Behind a small air cylinder sits a cap that seals it, feeds it with air and holds two round 4 mm magnetic switches within a 20 mm outline. Measured rearward from the seam, the cylinder offers a 16 mm bore from -8.9 forward and an M17 x 0.5 thread from -7.5 to 0; the piston rests at -12.5, and its 3.2 mm rod reaches +31.5 on the axis, with a 6 mm magnet at the end that moves 17.9 forward. The rear needs an M5 air port, a male M17 x 1 thread 8 long with its relief and a hold for a 17 mm spanner, all within 60 of the seam; the cap takes 161 N at 8 bar and a 100 N knock acting 116 ahead of the seam, and 3,000 a year are wanted.

Bar of 6061-T6 suits this turned and deep-drilled shape, and hard anodising protects it. The spigot is 12.5 long, so its face is the piston's rear stop. An 11 mm recess in it lets air behind the piston at rest, and a 14 x 1 O-ring in its groove is squeezed by a fifth.

The air way is 4.8 across and drilled on the lathe in line with the spigot, so the rod runs with 0.8 all round wherever the thread draws tight.

Two switch channels of 4.2 lie 5.5 from the axis, 80° apart. Their 3 mm mouths hold a 4 mm switch in, and they run from 2.5 behind the seam to the end, past both ends of the magnet's travel. Only 1.0 mm of wall remains between them and the air way, so the deep holes must run true. The M5 port sits 1.5 off the axis, away from the channels, which leaves 2.1 there. Flats 17 apart take the spanner.

The model, in CadQuery:

```python
"""Tail. Rear cap and sensor shank; the origin lies on the axis, at the seam."""

from math import cos, radians, sin, tan
import cadquery as cq

TAIL_PLAIN = 41
MOUNT_L = 8
TAIL_END = TAIL_PLAIN + MOUNT_L  # from the seam between body and tail
EDGE = 0.3  # broken edges and lead-ins
SHANK_D = 20  # seat for a 20 mm split clamp
JOINT_D = 17
MOUNT_D = 17
MOUNT_CHAMFER = 0.8
MOUNT_RELIEF_D, MOUNT_RELIEF_L = 15.4, 2
FLATS_AF, FLATS_L = 17, 6  # for a 17 mm spanner
PORT_D, PORT_PITCH, PORT_OFFSET = 5, 0.8, 1.5  # M5 air port
PORT_THREAD_L, PORT_DEPTH = 7, 18
SENSOR_SPREAD, SENSOR_MOUTH, SENSOR_START, SENSOR_CHAMFER = 80, 3, 1.4, 0.5
SENSOR_D, SENSOR_R, SENSOR_DEPTH = 4.2, 5.5, 46.5
SPIGOT_D, SPIGOT_L, SPIGOT_THREAD_L = 15.94, 12.5, 6.5  # centres the O-ring
SPIGOT_RELIEF_L, SPIGOT_LEAD = 1.5, 0.5
ORING_GROOVE_D, ORING_GROOVE_W, ORING_LAND = 14.4, 1.4, 1.5  # squeezes it by a fifth
RECESS_D, RECESS_DEPTH = 11, 1  # lets the air behind the piston at rest
AIR_D, AIR_DEPTH = 4.8, 47  # the air passes round the rod
DRILL_POINT = 140


def point_length(d):
    """How far a drill's point runs ahead of its full diameter."""
    return d / 2 / tan(radians(DRILL_POINT / 2))


def drilling(d, depth):
    """A drilled hole that runs from the origin along -X."""
    return (
        cq.Workplane("XY")
        .polyline([(0, 0), (0, d / 2), (-depth, d / 2), (-depth - point_length(d), 0)])
        .close()
        .revolve(360, (0, 0, 0), (1, 0, 0))
    )


groove = ORING_LAND - SPIGOT_L
flank = (JOINT_D - SPIGOT_D) / 2
relief = TAIL_PLAIN + MOUNT_RELIEF_L
section = [
    (RECESS_DEPTH - SPIGOT_L, 0),
    (TAIL_END, 0),
    (TAIL_END, MOUNT_D / 2 - MOUNT_CHAMFER),
    (TAIL_END - MOUNT_CHAMFER, MOUNT_D / 2),
    (relief + (MOUNT_D - MOUNT_RELIEF_D) / 2, MOUNT_D / 2),
    (relief, MOUNT_RELIEF_D / 2),
    (TAIL_PLAIN, MOUNT_RELIEF_D / 2),
    (TAIL_PLAIN, SHANK_D / 2 - EDGE),
    (TAIL_PLAIN - EDGE, SHANK_D / 2),
    (EDGE, SHANK_D / 2),
    (0, SHANK_D / 2 - EDGE),
    (0, SPIGOT_D / 2),
    (-SPIGOT_RELIEF_L, SPIGOT_D / 2),
    (-SPIGOT_RELIEF_L, JOINT_D / 2),
    (flank - SPIGOT_THREAD_L, JOINT_D / 2),
    (-SPIGOT_THREAD_L, SPIGOT_D / 2),
    (groove + ORING_GROOVE_W, SPIGOT_D / 2),
    (groove + ORING_GROOVE_W, ORING_GROOVE_D / 2),
    (groove, ORING_GROOVE_D / 2),
    (groove, SPIGOT_D / 2),
    (SPIGOT_LEAD - SPIGOT_L, SPIGOT_D / 2),
    (-SPIGOT_L, SPIGOT_D / 2 - SPIGOT_LEAD),
    (-SPIGOT_L, RECESS_D / 2),
    (RECESS_DEPTH - SPIGOT_L, RECESS_D / 2),
]
tail = cq.Workplane("XY").polyline(section).close().revolve(360, (0, 0, 0), (1, 0, 0))

# The air way from the front meets the port's drilling from the rear
air = drilling(AIR_D, AIR_DEPTH).rotate((0, 0, 0), (0, 0, 1), 180).translate((-SPIGOT_L, 0, 0))
port = drilling(PORT_D - PORT_PITCH, PORT_DEPTH).translate((TAIL_END, PORT_OFFSET, 0))
tail = (
    tail.cut(air)
    .copyWorkplane(cq.Workplane("ZY", origin=(RECESS_DEPTH - SPIGOT_L, 0, 0)))
    .cskHole(AIR_D, AIR_D + 2 * SPIGOT_LEAD, 90, 1)
    .cut(port)
    .copyWorkplane(cq.Workplane("YZ", origin=(TAIL_END, PORT_OFFSET, 0)))
    .cskHole(PORT_D, PORT_D + EDGE, 90, PORT_THREAD_L)
)

# Sensor slots, on the side away from the port
for angle in (90 - SENSOR_SPREAD / 2, 90 + SENSOR_SPREAD / 2):
    out = cq.Vector(0, -sin(radians(angle)), cos(radians(angle)))
    channel = drilling(SENSOR_D, SENSOR_DEPTH).translate(out * SENSOR_R + cq.Vector(TAIL_END, 0, 0))
    tail = tail.cut(channel)
    for height, amount, taper in ((SENSOR_R, SHANK_D / 2, 0), (SHANK_D / 2 - SENSOR_CHAMFER, 1, -45)):
        slot = (
            cq.Workplane(cq.Plane(out * height, (1, 0, 0), out))
            .center(SENSOR_START + (TAIL_END + SENSOR_MOUTH) / 2, 0)
            .slot2D(TAIL_END + SENSOR_MOUTH, SENSOR_MOUTH)
            .extrude(amount, taper=taper)
        )
        tail = tail.cut(slot)

# Spanner flats
for way in (1, -1):
    flat = (
        cq.Workplane("XY", origin=(TAIL_PLAIN - FLATS_L, 0, way * FLATS_AF / 2))
        .rect(FLATS_L + 1, SHANK_D, centered=(False, True))
        .extrude(way * SHANK_D)
    )
    tail = tail.cut(flat)

result = tail
```
